Inside a rover's body, one deck carries the power electronics. Datum: wheelbase centre, z 0 at the deck's seat.

The body is 154 x 261 mm inside, centred at y 7, with screw posts at (±68, -113), (±72.5, 46), (-68, 128) and (-30, 128). A battery of 74 x 55.5 mm rises through at (0, 7). Its clamp sits at z 14, on M3 screws at (0, -32) and (0, 46) that go into pillars below.

Boards to hold: 60 x 42, 48 x 65, two 38 x 24, two 54 x 24, 58 x 22, three 30 x 13 and two 32 x 58 mm. Some run warm. They are wired from underneath. Five XT30 connectors, 10.2 x 5.2 mm, face up, and their mating leads come from below beside the battery. Behind the battery, at y 44.5, the main switch's lead comes down at x -27, and the harness to the control board goes up at x 12 to 40.

Leave free the space behind y 100 for x -20 to 45 (switchgear, and the switch's well in the rear wall, past which the deck is lowered), and x 50 to 71, y 72 to 103, where rain drips.

Warm power boards rule out PLA, which softens near 60 °C, so the deck is PETG. It is printed flat with its spacers upward: a plate of 152 x 254 x 2.4 mm.

The battery's opening leaves 1 mm all round. Notches 16 mm wide beside it let the motor and dock leads up. Two open slots behind it, 16 x 10 and 34 x 10 mm, pass the switch's lead and the harness. Two rear areas are cut away, one for the switchgear and one so that drips fall past.

Each board stands on 4.8 mm spacers with pilot holes for small tapping screws. A rounded slot under or beside its pads takes the wires below, which leaves the top clear.

The clamp must not press on the thin plate alone. Two 10 mm posts rise to z 14, directly over the pillars, and pass the screw's force straight down. The connectors are glued into collars with 2 mm walls, each with a shoulder that takes the push of plugging in.

The part in build123d (millimetres):

```python
"""Deck. Here z 0 is the ground; the deck's seat, the brief's z 0, lies at z 95.8."""

from build123d import *

TYRE_D = 130
AXLE_Z = TYRE_D / 2
HOUSING_HALF = 26
HOUSING_DROP = 3
HOUSING_Z = AXLE_Z - HOUSING_DROP
BELLY_Z, CHASSIS_TOP = HOUSING_Z - HOUSING_HALF, HOUSING_Z + HOUSING_HALF
TUB_WALL = 3
FLOOR_Z = BELLY_Z + TUB_WALL
M3_CLEAR = 3.4
M3_WIDE = 3.8
SMALL_PILOT = 1.75
BODY_Y = 7
BOX_FLOOR = 3
DECK_W = 152
DECK_L = 254
DECK_T = 2.4
DECK_POST = 4.8
SPACER_H = 4.8
DECK_Z = CHASSIS_TOP + BOX_FLOOR + DECK_POST
DECK_TOP = DECK_Z + DECK_T
PAD_Z = DECK_TOP + SPACER_H
DECK_HOLES = [(s * x, y) for s in (-1, 1) for x, y in ((68, -113), (72.5, 46))] + [(-68, 128), (-30, 128)]
DECK_CORNERS = ((-21.5, 95), (43, 60))  # cut away behind these: under switch and fuse holder, and under the lid's slots
CELL_D, CELL_L, CELLS, PACK_Y = 18.5, 68, (4, 3), 7  # 18650 cells in their sleeve
PACK_W, PACK_L, PACK_TOP = CELL_D * CELLS[0], CELL_D * CELLS[1], FLOOR_Z + CELL_L
CLAMP_PITCH = 78
FOAM_T = 4
FOAM_SQUEEZE = 1.2
CLAMP_Z = PACK_TOP + FOAM_T - FOAM_SQUEEZE
MODULES = {  # middle, board, screws from the middle, wire slot (middle, length along x and y)
    "Management board": ((10, 73), (60, 42), [(s * 26, e * 17) for s in (-1, 1) for e in (-1, 1)], ((10, 73), 46, 8)),
    "Charger": ((-48, 90.5), (48, 65), [(s * 20.5, e * 29) for s in (-1, 1) for e in (-1, 1)], ((-48, 84), 36, 8)),
    "Bridge": ((50, -68), (38, 24), [(-15.5, -8.5), (15.5, 8.5)], ((50, -68), 26, 8)),
    "Changeover module": ((42, -94), (38, 24), [(-15.5, -8.5), (15.5, 8.5)], ((42, -94), 32, 8)),
    "Converter": ((-38, -76), (54, 24), [(-23.5, -8.5), (23.5, 8.5)], ((-38, -76), 38, 8)),
    "Servo converter": ((-36, -103), (54, 24), [(-23.5, -8.5), (23.5, 8.5)], ((-37, -97), 34, 8)),
    "Terminal block": ((-42, -51), (58, 22), [(-25.5, 0), (25.5, 0)], ((-42, -51), 44, 14)),
    "Logic fuse": ((8, -68), (30, 13), [(-12, 0), (12, 0)], ((8, -68), 16, 6)),
    "Charge fuse": ((-52, 46), (30, 13), [(-12, 0), (12, 0)], ((-52, 46), 16, 6)),
    "Dock fuse": ((50, -47), (30, 13), [(-12, 0), (12, 0)], ((50, -47), 16, 6)),
    "Speed controller": ((56, 7), (32, 58), [(0, -25), (0, 25)], ((55, 7), 14, 38)),
}
XT30 = (10.2, 5.2)
XT30_SOCKET_H = 6
XT30_PLUG_H = 10
XT30_Z, COLLAR_H, COLLAR_T = DECK_Z + 1.2, 5, 2.1
DRIVE_Y, DRIVE_XS, DOCK_AT = -31, (56, 44), (21, -50)  # where the front and rear motors and the charging plates plug in
NOTCH_X, NOTCH_W, NOTCH_END = 21, 16, -39  # their leads come up beside the battery
HARNESS_Y = 44.5
OPEN_SLOTS = [((-27, HARNESS_Y), 16, 10), ((26, HARNESS_Y), 34, 10)]


def both(size, middle=0):
    return middle - size / 2, middle + size / 2


def frame(at, normal, x_dir=None):
    return Location(Plane(origin=at, z_dir=normal, x_dir=x_dir))


UP = (0, 0, 1)
DOWN = (0, 0, -1)
REAR = (0, 1, 0)
CORNERS = {"front left": (1, -1), "front right": (-1, -1), "rear left": (1, 1), "rear right": (-1, 1)}
DRIVE_PLUGS = [frame((s * DRIVE_XS[e > 0], DRIVE_Y, XT30_Z + XT30_SOCKET_H), UP, REAR) for s, e in CORNERS.values()]
DOCK_PLUG = frame((*DOCK_AT, XT30_Z + XT30_PLUG_H), DOWN, (1, 0, 0))  # of the other gender, so that it fits no motor's socket
DECK_PLACES = {name: [Pos(s * m[0][0], m[0][1], PAD_Z) for s in ((1, -1) if name == "Speed controller" else (1,))] for name, m in MODULES.items()}
MODULE_HOLES = [(place.position.X + u, place.position.Y + v) for name, m in MODULES.items() for place in DECK_PLACES[name] for u, v in m[2]]
CLAMP_HOLES = [(0, PACK_Y + e * CLAMP_PITCH / 2) for e in (-1, 1)]
LOW = (Align.CENTER, Align.CENTER, Align.MIN)
CUT = Mode.SUBTRACT


def block(xs, ys, zs, mode=Mode.ADD):
    with Locations((min(xs), min(ys), min(zs))):
        Box(abs(xs[1] - xs[0]), abs(ys[1] - ys[0]), abs(zs[1] - zs[0]), align=Align.MIN, mode=mode)


def rods(d, zs, places=((0, 0),), mode=Mode.ADD):
    with Locations(*[(x, y, min(zs)) for x, y in places]):
        Cylinder(d / 2, abs(zs[1] - zs[0]), align=LOW, mode=mode)


slots = [m[3] for m in MODULES.values()] + OPEN_SLOTS
(x, y), w, length = MODULES["Speed controller"][3]
with BuildPart() as deck:
    with BuildSketch(Plane.XY.offset(DECK_Z)):
        with Locations((0, BODY_Y)):
            RectangleRounded(DECK_W, DECK_L, 5)
        with Locations((0, PACK_Y)):
            RectangleRounded(PACK_W + 2, PACK_L + 2, CELL_D / 2, mode=CUT)
        with Locations(*[(s * NOTCH_X, NOTCH_END) for s in (-1, 1)]):
            RectangleRounded(NOTCH_W, PACK_L, 3, align=(Align.CENTER, Align.MIN), mode=CUT)
        with Locations(*DECK_CORNERS):
            RectangleRounded(DECK_W, DECK_L, 3, align=Align.MIN, mode=CUT)
        for at, w, length in [*slots, ((-x, y), w, length)]:
            with Locations(at):
                SlotOverall(max(w, length), min(w, length), rotation=90 * (length > w), mode=CUT)
    extrude(amount=DECK_T)
    rods(6, (DECK_TOP, PAD_Z), MODULE_HOLES)
    rods(SMALL_PILOT, (DECK_Z, PAD_Z), MODULE_HOLES, CUT)
    # the clamp's screws pass through these posts into the chassis's pillars
    rods(10, (DECK_TOP, CLAMP_Z), CLAMP_HOLES)
    rods(M3_WIDE, (DECK_Z, CLAMP_Z), CLAMP_HOLES, CUT)
    rods(M3_CLEAR, (DECK_Z, DECK_TOP), DECK_HOLES, CUT)
    # collars for the sockets, each with a shoulder, a lead-in and a way for its wires
    with Locations(*[Pos(place.position.X, place.position.Y, XT30_Z) * Rot(0, 0, turn) for place, turn in [*[(plug, 90) for plug in DRIVE_PLUGS], (DOCK_PLUG, 0)]]):
        block(*[both(size + 2 * COLLAR_T) for size in XT30], (0, COLLAR_H))
        block(*[both(size + 0.2) for size in XT30], (0, COLLAR_H), CUT)
        block(*[both(size - 1.6) for size in XT30], (DECK_Z - XT30_Z, 0), CUT)
    chamfer([edge for face in deck.faces().filter_by(Axis.Z) if abs(face.center().Z - XT30_Z - COLLAR_H) < 0.01 for hole in face.inner_wires() for edge in hole.edges()], 0.6)

result = deck.part
```
